Between two corner housings, the upper side of a robot's body needs a closing panel. It continues a recess that begins in the cover below.

Measured from the panel's middle, inward from the body's side plane, and up from the tray's underside:
- Corner housings end at ±222 mm.
- Recess: 16 mm deep, open to ±222 at the side plane. Its floor's half width is 201 mm at height 0 and grows 0.14 mm per mm of height.
- Deck above: underside at height 75. Cover below: top at -7.
- Tray edge 23 mm in, with M4 threads at ±150, 29 mm in, reached from below.
- Steel rests at ±125, 20 mm in, heights 52 to 67.
- A passing knee pushes with 200 N.

No fasteners in sight. Build rate: 2,000 a year.

With its face given by the neighbours, what remains is how to hold the panel and how to make it. Two thousand a year justify a mould, and PC-ABS takes knocks.

The wall is 3 mm thick and follows the recess. Its flanks open outward, so the part leaves the mould straight from the front, without slides; the ends have 0.6° of draft. It stops 0.8 mm short of each housing and 0.8 mm below the deck, so tolerances don't make the parts press on each other.

At the foot a flange of about 3 mm turns in under the tray and reaches 36 mm deep. Two M4 screws enter it from below, where nobody sees them. Their holes are drilled, and the gate is on the flange's edge.

Screws at the foot alone would let the top edge flex under a knee. The wall's back therefore lies 19 mm in, 1 mm ahead of the steel rests, which catch it where they stand. But they are 250 mm apart, and midway between them 200 N on a plain top edge would bend the wall in by more than 20 mm, even with its foot held rigid. The top edge therefore turns in too, as a 3 mm flange that passes 4 mm above the rests and reaches 40 mm deep, where it is still 0.6 mm below the deck. With the 30 mm of wall below it, it makes an angle with a second moment of area of about 7,900 mm⁴. At PC-ABS's 2,300 MPa this bends 200 · 250³ / (48 · 2,300 · 7,900) = 3.6 mm, so about 4 mm between the rests, and its stress of 28 MPa is about half the yield stress. Both flanges have the draft of the ends and point the way the mould opens, so they need no slides either.

The part in build123d (millimetres):

```python
"""Side fascia. x runs along the panel, y inward from the side plane, z up from the floor; the tray's underside is at z = 220."""

import functools
import math
from build123d import *

CUT = Mode.SUBTRACT
SIDES = (1, -1)
CLEAR = {3: 3.4, 4: 4.5, 5: 5.5, 6: 6.6, 8: 9}  # ISO 273 clearance holes
HALF_W, HALF_L, CORNER_R = 280, 390, 48
CORNER_X, CORNER_Y = HALF_W - CORNER_R, HALF_L - CORNER_R
APRON_Z = 40
FASCIA_Z = 217
DECK_TOP, DECK_T = 300, 5
DECK_Z = DECK_TOP - DECK_T
WALL = 3
SEAM = 0.4
EDGE_DRAFT = 0.6
EDGE_SLOPE = math.tan(math.radians(EDGE_DRAFT))
LEG = 120  # straight length of a corner housing on each side
RECESS = {"side": (CORNER_Y - LEG, 16, 176, 0.14), "rear": (CORNER_X - LEG, 16, 72, 0.1), "front": (CORNER_X - LEG, 30, 50, 0.1)}
FASCIA_FIX = {"side": (150, 29), "rear": (70, 29), "front": (50, 43)}  # screw along the panel, depth
FASCIA_LIP = 7
TOP_LIP = 24  # the top edge turns in so far behind the recess's floor, and stiffens the wall between the rests
TRAY_Z = 220


def outline(points):
    """A sketch through (u, v) or (u, v, corner radius)."""
    if sum(a[0] * b[1] - b[0] * a[1] for a, b in zip(points, [*points[1:], points[0]])) < 0:
        points = points[::-1]
    with BuildSketch() as sketch:
        Polygon(*[p[:2] for p in points], align=None)
        for p in points:
            if len(p) > 2 and p[2]:
                fillet(sketch.vertices().sort_by_distance((p[0], p[1], 0))[0], p[2])
    return sketch.sketch


def prism(points, plane, depth, mode=Mode.ADD):
    extrude(plane * outline(points), amount=depth, dir=plane.z_dir, mode=mode)


def taper(points, plane, far_points, depth, mode=Mode.ADD):
    loft([plane * outline(points), plane.offset(depth) * outline(far_points)], ruled=True, mode=mode)


def oblong(u0, u1, v0, v1, r=0):
    return [(u0, v0, r), (u1, v0, r), (u1, v1, r), (u0, v1, r)]


def both_ways(half):
    """A half outline at u > 0, and its mirror image."""
    return [*half, *[(-p[0], *p[1:]) for p in half[::-1]]]


def block(x0, x1, y0, y1, z0, z1, mode=Mode.ADD, r=0):
    prism(oblong(x0, x1, y0, y1, r), level(z0), z1 - z0, mode)


def rounds(d, points, plane, depth, mode=Mode.ADD):
    with BuildSketch(plane) as sketch:
        with Locations(*points):
            Circle(d / 2)
    extrude(sketch.sketch, amount=depth, dir=plane.z_dir, mode=mode)


def holes(d, points, plane, depth):
    rounds(d, points, plane, depth, CUT)


def beside(points, by, closed=False):
    """The line that runs to the left of a line through points."""
    moved = []
    for k, p in enumerate(points):
        legs = [(points[k - 1], p)] * (closed or k > 0) + [(p, points[(k + 1) % len(points)])] * (closed or k < len(points) - 1)
        normals = [Vector(a[1] - b[1], b[0] - a[0]).normalized() for a, b in legs]
        shift = (normals[0] + normals[-1]) * (by / (1 + normals[0].dot(normals[-1])))
        moved.append((p[0] + shift.X, p[1] + shift.Y, *p[2:]))
    return moved


def level(z):
    """Sketch in x and y, depth along +z."""
    return Plane.XY.offset(z)


def across(y):
    """Sketch in x and z, depth along -y."""
    return Plane.XZ.offset(-y)


def along(x):
    """Sketch in y and z, depth along +x."""
    return Plane.YZ.offset(x)


def crease(kind, z):
    """Half the width of a recess's floor at a height."""
    return RECESS[kind][2] + RECESS[kind][3] * (z - APRON_Z)


def cut_recess(kind, wall, z0, z1):
    mouth, depth = RECESS[kind][:2]
    sections = []
    for z in (z0, z1):
        run = mouth - crease(kind, z)
        wider = wall * math.tan(math.atan2(depth, run) / 2)
        sections.append(both_ways([(mouth + wider + run / depth, wall - 1), (mouth + wider - run, depth + wall)]))
    taper(sections[0], level(z0), sections[1], z1 - z0, CUT)


def hollowed(body, room):
    with BuildPart() as part:
        add(body)
        add(room, mode=CUT)
    return part.part


@functools.cache
def fascia_body(kind):
    end = RECESS[kind][0] - 2 * SEAM
    rim = oblong(-end, end, FASCIA_Z + (FASCIA_FIX[kind][1] + 3) * EDGE_SLOPE, DECK_Z - 1)
    with BuildPart() as part:
        taper(rim, across(0), beside(rim, -60 * EDGE_SLOPE, closed=True), -60)
        cut_recess(kind, 0, FASCIA_Z - 5, DECK_TOP)
    return part.part


@functools.cache
def fascia_room(kind):
    """Behind the wall, between the flange under the tray and the one under the deck."""
    mouth, depth = RECESS[kind][:2]
    back = FASCIA_FIX[kind][1] + FASCIA_LIP
    with BuildPart() as part:
        seat, top = depth + 2 * WALL, DECK_Z - 1 - WALL
        prism([(WALL, TRAY_Z + (seat - WALL) * EDGE_SLOPE), (100, TRAY_Z - (100 - seat) * EDGE_SLOPE), (100, top + 100 * EDGE_SLOPE), (WALL, top + WALL * EDGE_SLOPE)], along(-mouth - 50), 2 * mouth + 100)
        cut_recess(kind, WALL, FASCIA_Z - 5, DECK_TOP)
        block(-mouth - 50, mouth + 50, back, 100, 170, top)
        block(-mouth - 50, mouth + 50, depth + TOP_LIP, 100, 170, 340)
    return part.part


kind = "side"

with BuildPart() as part:
    add(hollowed(fascia_body(kind), fascia_room(kind)))
    holes(CLEAR[4], [(s * FASCIA_FIX[kind][0], FASCIA_FIX[kind][1]) for s in SIDES], level(FASCIA_Z - 1), 5)

result = part.part
```
